Owners of a small mopping robot lift this cover by hand to fill its water tank; closed, it hides the tank's lid and keeps the filler shut. The lid's flat top is the datum for heights, and the robot's axis for lengths. The surrounding panel is 2 mm high and leaves an opening 69.2 mm wide with 20.8 mm corners, from 4.6 mm ahead of the axis to the rear, where the panel's edge has a radius of 92.4 mm and an open channel behind it. A mist nozzle, 26.2 mm across at its foot, rises 6.2 mm at 65 mm behind the axis. The filler's soft seal, 40 mm behind, has a 7.7 mm bore from 0 to 6.6 mm below the datum. Screw heads reach 3.4 mm up. A kerb on the lid, 1.5 mm high, runs just inside the cover's edge: it is 64.2 mm wide with 18.3 mm corners, from 2.1 mm ahead of the axis to a radius of 86.4 mm at the rear. Water drips on both faces. Yearly need: 200,000.

The cover has to come off and go back by hand, shut the filler and clear the screws. It is one ABS moulding with 1.6 mm walls.

It is 68.6 mm wide, which leaves 0.3 mm to the panel at the front and both sides. Inside, its walls clear the lid's kerb by 0.6 mm there. The roof's underside is 3.8 mm above the lid, 0.4 mm clear of the screw heads. The top stands at 5.4 mm, and a bevel brings its edge down to near the panel. A 26.6 mm hole passes the nozzle.

A stopper hangs from the roof into the seal. At 8 mm across in a 7.7 mm bore it squeezes the seal by 0.15 mm a side at its tip and slightly more above. That closes the filler and also holds the cover, so there are no clips to break. It is hollow, to avoid a sink mark on the roof: at their root the walls may be about 60% as thick as the roof. A core 5.3 mm across there would leave 1.5 mm, or 93%. The core is therefore 6.4 mm across at the roof, which leaves 0.95 mm, or 59%. With half a degree of draft the walls are still 0.7 mm thick just above the tip's chamfer. The core has no chamfer at its mouth, as that would thin the tip to an edge of 0.1 mm.

Under the rear edge, a notch 12 mm wide and 1.2 mm high takes a fingernail from the channel.

The model, in FreeCAD:

```python
"""Mist cover. Heights are over the floor, with the lid's flat top at z = 56; the robot's axis is at x = y = 0, and +y points to the rear."""

import math
import FreeCAD as App
import Part
from FreeCAD import Vector

WALL = 2
DRAFT = 1
LEAD = 0.3  # lead-in of bores and spigots
SHUT_OFF = 3  # draft of the openings that cavity and core form by shutting on each other
TOP_Z = 58
LEDGE_Z = TOP_Z - WALL
DISC_R = 92.4
SEAM = 0.3
COVER_W, COVER_FRONT, COVER_CORNER, COVER_BEVEL = 68.6, -4.3, 20.5, 4.2
COVER_EDGE_Z, COVER_TOP = 58.4, 61.4
COVER_WALL = 1.6
NAIL_NOTCH_W = 12
NAIL_NOTCH_H = 1.2
NOZZLE_Y = 65
NOZZLE_D = 26
FILLER_Y = 40
FILLER_Z = 51
STOPPER_D = 8
STOPPER_CORE_D = 6.4  # at the roof: the wall there is 59% of the roof's, against a sink mark


def lean(height, draft=DRAFT):
    return abs(height) * math.tan(math.radians(draft))


def cover_outline(inset, z):
    """Plan of the mist cover at height z, before the circle of the panel's edge trims its rear end."""
    x = COVER_W / 2 - COVER_CORNER
    front = COVER_FRONT + COVER_CORNER
    rear = COVER_FRONT + 2 * DISC_R - COVER_CORNER
    centres = [(x, rear), (-x, rear), (-x, front), (x, front)]
    arcs = [
        Part.makeCircle(COVER_CORNER - inset, Vector(cx, cy, z), Vector(0, 0, 1), 90 * i, 90 * (i + 1))
        for i, (cx, cy) in enumerate(centres)
    ]
    edges = []
    for arc, following in zip(arcs, arcs[1:] + arcs[:1]):
        edges += [arc, Part.makeLine(arc.Vertexes[-1].Point, following.Vertexes[0].Point)]
    return Part.Wire(edges)


def cover_body(inset):
    """The cover as one solid, or with an inset the room inside it."""
    edge, top = COVER_EDGE_Z - inset / 2, COVER_TOP - inset
    bevel = (top - edge) * COVER_BEVEL / (COVER_TOP - COVER_EDGE_Z)
    body = Part.makeLoft(
        [cover_outline(inset, LEDGE_Z), cover_outline(inset, edge), cover_outline(inset + bevel, top)],
        True,  # solid
        True,  # ruled
    )
    height = top - LEDGE_Z
    disc = Part.makeCone(DISC_R - inset, DISC_R - inset - lean(height, 2), height, Vector(0, 0, LEDGE_Z))
    return body.common(disc)


def nail_notch(length=6):
    """Under the cover's rear edge, from inside its skirt outward."""
    y = DISC_R - 4
    wide = NAIL_NOTCH_W / 2
    narrow = wide - lean(NAIL_NOTCH_H, SHUT_OFF)
    section = Part.makePolygon([
        Vector(-wide, y, LEDGE_Z),
        Vector(wide, y, LEDGE_Z),
        Vector(narrow, y, LEDGE_Z + NAIL_NOTCH_H),
        Vector(-narrow, y, LEDGE_Z + NAIL_NOTCH_H),
        Vector(-wide, y, LEDGE_Z),
    ])
    return Part.Face(section).extrude(Vector(0, length, 0))


tip, roof, core = FILLER_Z + 0.5, COVER_TOP - COVER_WALL, STOPPER_CORE_D / 2

cover = cover_body(0).cut(cover_body(COVER_WALL))

nozzle_r = NOZZLE_D / 2 + SEAM
nozzle_bore = Part.makeCylinder(nozzle_r, COVER_WALL, Vector(0, NOZZLE_Y, roof))
nozzle_lead = Part.makeCone(nozzle_r + LEAD, nozzle_r, LEAD, Vector(0, NOZZLE_Y, roof))
cover = cover.cut(nozzle_bore.fuse(nozzle_lead))

# The stopper that shuts the filler and holds the cover, and a notch for a fingernail
stopper_r = STOPPER_D / 2
stopper = Part.makeCone(stopper_r, stopper_r + lean(roof - tip), roof - tip - LEAD, Vector(0, FILLER_Y, tip + LEAD))
stopper_tip = Part.makeCone(stopper_r - LEAD, stopper_r, LEAD, Vector(0, FILLER_Y, tip))
cover = cover.fuse(stopper.fuse(stopper_tip)).removeSplitter()
stopper_core = Part.makeCone(core + lean(roof - tip, DRAFT / 2), core, roof - tip, Vector(0, FILLER_Y, tip))
cover = cover.cut(stopper_core)  # no lead-in, which would thin the tip
cover = cover.cut(nail_notch())

result = cover.removeSplitter()
Part.show(result)
```
